In the slip clutch of an exoskeleton's elbow drive, this washer spreads a spring's force over a friction lining. The lining is a ring 22 mm outside and 11 mm inside. On the other side a disc spring, 20 mm across, presses with 750 N through its outer edge, and two nuts hold the spring. Everything sits on a hub with an M10 x 0.75 thread that has two flats 8 mm apart. The clutch slips at 4.5 N m, half of it through this lining, and a slip must not turn the nuts. Between lining and spring there is room for up to 2.5 mm along the hub. The yearly need is 20.

A round washer would be dragged round by the lining and would work the nuts loose, so this one is keyed to the hub's flats. Its hole is a 10.15 mm circle cut off by two flats 8.15 mm apart, which slides on with 0.15 mm of play.

Half the slip torque, 2.25 N m, comes through the hole. The flats touch near their corners, about 3 mm from the middle: 2.25 / (2 x 0.003) = 375 N at each. That is why I use steel, and stainless 304 needs no plating that the lining could wear off.

The outside is 22 mm, like the lining, so the whole friction face is backed and the spring's 20 mm edge lands inside it. The thickness is 1.9 mm, which fits the room. A flat shape with a keyed hole is one laser cut from sheet; tumbling takes the burr off the face that meets the lining.

The part in build123d (millimetres):

```python
"""Clutch washer. Keyed on the hub's flats, so that a slip doesn't turn the nuts"""

from build123d import *

UP = (Align.CENTER, Align.CENTER, Align.MIN)
CLUTCH_D = 22
CLUTCH_THREAD = 10
CLUTCH_FLATS = 8
CLUTCH_WASHER_T = 1.9
CLUTCH_KEY_PLAY = 0.15

with BuildPart() as washer:
    Cylinder(CLUTCH_D / 2, CLUTCH_WASHER_T, align=UP)
    with BuildSketch():
        Circle((CLUTCH_THREAD + CLUTCH_KEY_PLAY) / 2)
        Rectangle(CLUTCH_D, CLUTCH_FLATS + CLUTCH_KEY_PLAY, mode=Mode.INTERSECT)
    extrude(amount=CLUTCH_WASHER_T, mode=Mode.SUBTRACT)

result = washer.part
```
